Near the elbow, a plastic forearm splint is open on top. Its rear closure has two pieces: this one stays on one wall, and a loop strap is sewn to its free end and closes on the far wall.

- Place: about 215 mm behind the splint's front datum, where the shell is 78 mm wide outside and its walls end about 61 mm above its underside. Closed over the top, its outline would be 84 mm high.
- The wall is almost flat on its side for the last 25 mm below its top edge.
- From that edge it must reach about the middle of the opening, standing some 6 mm clear of that closed outline for the arm.
- The closure leans forward by about 9° toward the top, seen on the wall; in the splint's flat pattern that is a slant of 12°.
- Pull: 60 N along the strap.
- It touches clothing and skin; 20 are needed a year.

The piece is a strip of hook tape, 1.5 mm thick, about 23 mm wide and 86 mm long. Soft tape follows the edge of the wall and the arm without a hinge or buckle, and it is simply cut flat.

About 25 mm of its length is bonded to the flat side of the wall. That is some 575 mm², so a 60 N pull loads the adhesive with 0.1 N/mm² in shear. The rest bends over the opening and ends near its middle, where the loop strap is sewn on.

The strip is cut as a slanted four-sided piece, so that it leans with the closure and does not twist when pulled. The bonded end is pinked with 2 mm teeth, which keeps the cut weave from fraying where it is seen and rubbed.

The part in build123d (millimetres):

```python
"""White hook strap."""

import math
from build123d import *

STRAP_T = 1.5
TAPER_RUN = 300
PINK_PITCH = 6
PINK_DEPTH = 2
END_FLAT = 0.495  # the end flats stop short of their middles, where a closed form has its seam
WHITE_R, WHITE_CORE_W, WHITE_CORE_H = 25, (4, 18), (7, 44)  # four bends about the edges of a tapered rectangle: 78 x 84 outside at the strap
WHITE_T = 3
WHITE_LOOP_LIFT = 6
WHITE_HOOK_STRAP = [(213, 62), (236, 64), (219, 146), (196, 143)]


def corner_edges(corners, closed=True):
    """Lines through corners (coordinates, then a radius), joined by tangent arcs."""
    points, stations = [Vector(*corner[:-1]) for corner in corners], []
    for k, (point, corner) in enumerate(zip(points, corners)):
        if not corner[-1]:
            stations.append((point, None, point))
            continue
        back, on = (points[k - 1] - point).normalized(), (points[(k + 1) % len(points)] - point).normalized()
        half = math.radians(back.get_angle(on)) / 2
        leg = corner[-1] / math.tan(half)
        stations.append((point + back * leg, point + (back + on).normalized() * corner[-1] * (1 / math.sin(half) - 1), point + on * leg))
    edges = []
    for k, (start, middle, end) in enumerate(stations):
        if k or closed:
            edges.append(Edge.make_line(stations[k - 1][2], start))
        if middle is not None:
            edges.append(Edge.make_three_point_arc(start, middle, end))
    return edges


def outline(corners):
    face = Face(Wire(corner_edges(corners)))
    return face if face.normal_at().Z > 0 else -face


class Form:
    """A sheet laid round a row of rollers along x, anticlockwise seen from +x. A roller is (y, z, radius of the sheet's outer face), and on a tapered
    form also its y and z at x = TAPER_RUN; a negative radius bends the other way. The first and the last roller only aim the end flats.
    The flat pattern's x runs along the form, its y round it from the middle of flat number base."""

    def __init__(self, rollers, thick, base=0):
        self.thick, self.base, self.radii = thick, base, [roller[2] for roller in rollers]
        self.axes = [Axis((0, y, z), (TAPER_RUN, far[0] - y, far[1] - z) if far else (1, 0, 0)) for y, z, _, *far in rollers]
        self.outward = []
        for a, b, ra, rb in zip(self.axes, self.axes[1:], self.radii, self.radii[1:]):
            step = b.position - a.position
            step -= a.direction * step.dot(a.direction)
            side_way, lean = step.normalized(), (ra - rb) / step.length
            self.outward.append(side_way.cross(a.direction) * math.sqrt(1 - lean**2) + side_way * lean)
        out = self.outward[base]
        middle = (self.touch(base, base, 0) + self.touch(base + 1, base, 0)) / 2
        self.plane = Plane(middle, Vector(1, 0, 0) - out * out.X, -out)
        self.bends = {way: list(self.unroll(way)) for way in (1, -1)}

    def touch(self, roller, flat, x):
        return self.axes[roller].position + self.axes[roller].direction * x + self.outward[flat] * self.radii[roller]

    def unroll(self, way):
        """Each bend on one side of the base: where it starts in the flat, the way across it, its allowance, angle, inner radius and axis, and the flat beyond."""
        plane = self.plane
        for k in range(self.base + 1, len(self.outward)) if way > 0 else range(self.base, 0, -1):
            axis, radius = self.axes[k], self.radii[k]
            before, after, sense = self.outward[k - 1], self.outward[k], math.copysign(1, radius)
            angle = sense * (sense * math.degrees(math.atan2(before.cross(after).dot(axis.direction), before.dot(after))) % 360)
            allowance = math.radians(angle) * (radius - self.thick / 2)
            side_way = plane.z_dir.cross(axis.direction) * way
            start = plane.to_local_coords(axis.position - plane.z_dir * radius)
            flat_way = Vector(side_way.dot(plane.x_dir), side_way.dot(plane.y_dir))
            plane = Plane(axis.position + turned(plane.origin - side_way * allowance - axis.position, axis, way * angle), turned(plane.x_dir, axis, way * angle), turned(plane.z_dir, axis, way * angle))
            yield start, flat_way, allowance, angle, min(abs(radius), abs(radius - self.thick)), axis, plane

    def point(self, x, y, depth=0.0):
        """Where a point of the flat pattern comes to lie, depth under the outer face."""
        spot, plane = Vector(x, y, depth), self.plane
        for way, bends in self.bends.items():
            for start, side_way, allowance, angle, _, axis, beyond in bends:
                into = (spot - start).dot(side_way)
                if into <= 0:
                    break
                if into < allowance:
                    return axis.position + turned(plane.from_local_coords(spot - side_way * into) - axis.position, axis, way * angle * into / allowance)
                plane = beyond
            if plane is not self.plane:
                break
        return plane.from_local_coords(spot)

    def seat(self, x, y, depth=0.0):
        """A place on the sheet, with z toward its inside."""
        origin = self.point(x, y, depth)
        inward, along = self.point(x, y, depth + 1) - origin, self.point(x + 0.1, y, depth) - origin
        return Plane(origin, along - inward * along.dot(inward), inward).location

    def like(self, other, x, y):
        """The point of this sheet's pattern that lies over or under a point of another sheet's."""
        spot = moved = Vector(x, y)
        for way, bends in other.bends.items():
            for (start, side_way, allowance, *_), own in zip(bends, self.bends[way]):
                moved += side_way * (own[2] - allowance) * min(max((spot - start).dot(side_way) / allowance, 0), 1)
        return moved.X, moved.Y

    def nearest(self, point):
        """The point of the pattern that comes to lie at a point near the middle of flat number base."""
        x, y = point.X, 0
        for _ in range(8):
            off = Plane(self.seat(x, y)).to_local_coords(point)
            x, y = x + off.X, y + off.Y
        return x, y

    def blank(self, x0, x1):
        """The untrimmed sheet: flats extruded, bends revolved."""
        panels, last = [], len(self.outward) - 1
        for k, out in enumerate(self.outward):
            a, b = (1 - END_FLAT if k == 0 else 0), (END_FLAT if k == last else 1)
            corners = [self.touch(k, k, x) * (1 - share) + self.touch(k + 1, k, x) * share for x, share in ((x0, a), (x1, a), (x1, b), (x0, b))]
            panels.append(Solid.extrude(Face(Wire.make_polygon(corners)), out * -self.thick))
        for k, bend in enumerate(self.bends[-1][::-1] + self.bends[1], 1):
            a, b, inward = self.touch(k, k - 1, x0), self.touch(k, k - 1, x1), self.outward[k - 1] * -self.thick
            axis = Axis(self.axes[k].position, self.axes[k].direction * math.copysign(1, bend[3]))
            panels.append(Solid.revolve(Face(Wire.make_polygon([a, b, b + inward, a + inward])), abs(bend[3]), axis))
        return panels[0].fuse(*panels[1:], tol=1e-5)

    def wrap(self, pattern):
        """The flat pattern as formed, its edges square to the sheet."""
        face, fences = pattern.face(), []
        for wire in face.wires():
            walls = []
            for edge in wire.edges():
                steps = max(2, math.ceil(edge.length / min(4, min(map(abs, self.radii)) / 4))) * (1 if edge.geom_type == GeomType.LINE else 2)
                spots = [edge @ (k / steps) for k in range(steps + 1)]
                rails = [Edge.make_spline([self.point(p.X, p.Y, depth) for p in spots], parameters=list(range(steps + 1))) for depth in (-0.2, self.thick + 0.2)]
                walls.append(Face.make_surface_from_curves(*rails))
            fences.append(Shell(walls))
        box, rim = face.bounding_box(), face.outer_wire().edges().sort_by(SortBy.LENGTH)[-1]
        inside = next(p for side in (0.5, -0.5) if face.is_inside(p := rim @ 0.5 + (rim % 0.5).cross(Vector(0, 0, side))))
        sheet, kept = self.blank(box.min.X - 12, box.max.X + 25), self.point(inside.X, inside.Y, self.thick / 2)
        for fence in fences:
            sheet = next(s for s in sheet.split(fence, keep=Keep.ALL) if s.is_inside(kept))
        return sheet


def turned(vector, axis, angle):
    about, cos, sin = axis.direction, math.cos(math.radians(angle)), math.sin(math.radians(angle))
    return vector * cos + about.cross(vector) * sin + about * (about.dot(vector) * (1 - cos))


def pinked_strip(corners):
    """A four-sided piece of hook-and-loop whose first side is pinked."""
    a, b, c, d = (Vector(*corner) for corner in corners)
    count = 2 * round((b - a).length / PINK_PITCH)
    teeth = [a + (b - a) * (k / count) + (d - a).normalized() * PINK_DEPTH * (k % 2) for k in range(count + 1)]
    return outline([(p.X, p.Y, 0) for p in (*teeth, c, d)])


def formed(sheet, pattern):
    with BuildPart() as piece:
        add(sheet.wrap(pattern), clean=False)
    return piece.part


def moved(place, *point):
    return (place * Pos(*point)).position


def white_form(proud, thick, lift=0, sides=0):
    """A layer whose outer face stands proud of the white shell's. A strap stands higher by lift, and may run on round one more bend at either side."""
    corners = [((1, 1), (-1, 1), (-1, 0), (1, 0))[k % 4] for k in range(min(sides, 0), 6 + max(sides, 0))][max(sides, 0) * 2:5 if sides < 0 else None]
    rollers = [(y * WHITE_CORE_W[0], z * (WHITE_CORE_H[0] + lift), WHITE_R + proud, y * WHITE_CORE_W[1], z * (WHITE_CORE_H[1] + lift)) for y, z in corners]
    return Form(rollers, thick, corners.index((-1, 0)))


WHITE_FORM = white_form(0, WHITE_T)


def white_tab(corners, proud, lift=0, sides=0):
    sheet = white_form(proud, STRAP_T, lift, sides)
    return sheet, pinked_strip([sheet.like(WHITE_FORM, *corner) for corner in corners])


def flat_white_hook_strap():
    return white_tab(WHITE_HOOK_STRAP, STRAP_T, WHITE_LOOP_LIFT, 1)


def spot(place, *point):
    return list(moved(place, *point))


def way(place, *direction):
    return list(moved(place, *direction) - place.position)


result = formed(*flat_white_hook_strap())
```
